- Closes the underside of an indoor passenger robot, guards its battery against things on the floor, and carries the motor driver. It comes off from below whenever the battery is changed.
- Datum: floor; across, the robot's middle; lengthwise, the middle of its side displays, 40 mm ahead of the robot's mid-length; + is forward.
- Fixing faces: two cross channels, undersides 156 mm high, with M4 threads 80 mm either side of the middle, at -318 and +213. The channels' inner legs stand at -284 to -280 and +175 to +179, and reach down to 120 and 130.
- Battery: underside 56 mm high, from -275 to -95, 260 mm wide.
- Driver: 0.45 kg, four M4 screws on 144 x 70 mm, centred at +62.
- Drive wheels: from -163 to +3. Screw heads of their suspension, 159 mm out, drop to 45 mm height.
- Suspension arms run forward to +228, 145 to 173 mm either side of the middle, never lower than 60 mm ahead of the wheels.
- Keep 45 mm off the floor and within 250 mm of the middle.
- 100 a year.

One folded tray does the job: 2 mm S235, laser cut, bent four times and powder coated. Its floor lies 50 to 52 mm high, so the battery hangs 4 mm clear above it. The ends rise inside the channels' legs with 4 mm to spare and turn out into lips under the channels, where four M4 screws hold it. The screw holes are 5.5 mm, to float on a welded frame.

The suspension decides the outline. The arms cross the front end wall from 145 mm outward, so that wall is only 110 mm wide to each side. Between -178 and +20 the floor is just as narrow, because wheels and screw heads come down there. Ahead of and behind this bay it widens to 235 mm a side. The price is a strip of battery, 20 mm wide on each side, that stays bare within the bay.

Pressed-in M4 nuts take the driver, so it comes down with the tray.

CAD program (OpenSCAD, mm):

```openscad
// Belly plate.

$fn = 96;

SIDES = [-1, 1];  // left, right
PANEL_HOLE = 5.5;  // M4, in covers, which float on the welded frames
CLINCH_HOLE = 5.4;  // for M4 self-clinching nuts
SEAM_X = 250;  // shell and liner meet here
REAR_Y = -472;
FRONT_Y = 393;
DECK_Z = 195;  // top of the deck above
DECK_T = 5;  // its thickness
RAIL = [30, 3];
RAIL_Z = DECK_Z - DECK_T - RAIL[0];  // underside
BEAM_T = 4;
WEB_Z = RAIL_Z - BEAM_T;
BELLY_T = 2;
BELLY_Z = 50;
BELLY_Y = [-290, 185];
BELLY_LIP = 40;
BELLY_X = [110, 235];
BELLY_BAY = [-178, 20];  // open for the wheels and brakes
BELLY_SCREWS = [for (y = [-318, 213], side = SIDES) [side * 80, y]];  // its lips lie under the beams' webs
DRIVER_Y = 62;
DRIVER_HOLES = [144, 70];

// The unit vector from a to b.
function heading(a, b) = let (way = [b[0] - a[0], b[1] - a[1]]) way / norm(way);

// The points of a closed outline through the square corners [u, v, radius].
function rounded(corners) = [
    for (k = [0 : len(corners) - 1])
        let (
            count = len(corners),
            corner = corners[k],
            r = corner[2],
            a = heading(corners[(k + count - 1) % count], corner),
            b = heading(corner, corners[(k + 1) % count]),
            centre = [corner[0], corner[1]] + r * (b - a),
            steps = r > 0 ? ceil($fn / 4) : 0
        )
        for (i = [0 : steps])
            let (t = 90 * i / max(steps, 1))
            centre + r * (a * sin(t) - b * cos(t))
];

// A whole outline from the corners of its right half.
function symmetric(half) = concat(
    half,
    [for (k = [len(half) - 1 : -1 : 0]) [-half[k][0], half[k][1], half[k][2]]]
);

// The corners of a hole pattern.
function grid(across, along, at = [0, 0]) =
    [for (i = SIDES, j = SIDES) at + [i * across, j * along] / 2];

DRIVER_SCREWS = grid(DRIVER_HOLES[0], DRIVER_HOLES[1], [0, DRIVER_Y]);
BELLY_LIP_Z = WEB_Z - BELLY_T;

// The section of the bent sheet: its underside, then its upper side.
BELLY = [
    [BELLY_Y[0] - BELLY_LIP, BELLY_LIP_Z, 0],
    [BELLY_Y[0], BELLY_LIP_Z, BELLY_T],
    [BELLY_Y[0], BELLY_Z, 2 * BELLY_T],
    [BELLY_Y[1], BELLY_Z, 2 * BELLY_T],
    [BELLY_Y[1], BELLY_LIP_Z, BELLY_T],
    [BELLY_Y[1] + BELLY_LIP, BELLY_LIP_Z, 0],
    [BELLY_Y[1] + BELLY_LIP, WEB_Z, 0],
    [BELLY_Y[1] - BELLY_T, WEB_Z, 2 * BELLY_T],
    [BELLY_Y[1] - BELLY_T, BELLY_Z + BELLY_T, BELLY_T],
    [BELLY_Y[0] + BELLY_T, BELLY_Z + BELLY_T, BELLY_T],
    [BELLY_Y[0] + BELLY_T, WEB_Z, 2 * BELLY_T],
    [BELLY_Y[0] - BELLY_LIP, WEB_Z, 0]
];

narrow = BELLY_X[0];
wide = BELLY_X[1];
wings = [[BELLY_Y[0] + 14, BELLY_BAY[0]], [BELLY_BAY[1], BELLY_Y[1] - 14]];
outline = concat(
    [[narrow, REAR_Y, 0]],
    [for (w = wings)
        each [[narrow, w[0], 4], [wide, w[0], 10], [wide, w[1], 10], [narrow, w[1], 4]]],
    [[narrow, FRONT_Y, 0]]
);

module holes(spots, hole) {
    for (spot = spots)
        translate(spot)
            circle(d = hole);
}

module belly() {
    intersection() {
        rotate([90, 0, 90])
            linear_extrude(height = 2 * SEAM_X, center = true)
                polygon(rounded(BELLY));
        linear_extrude(height = DECK_Z)
            difference() {
                polygon(rounded(symmetric(outline)));
                holes(BELLY_SCREWS, PANEL_HOLE);
                holes(DRIVER_SCREWS, CLINCH_HOLE);
            }
    }
}

belly();
```
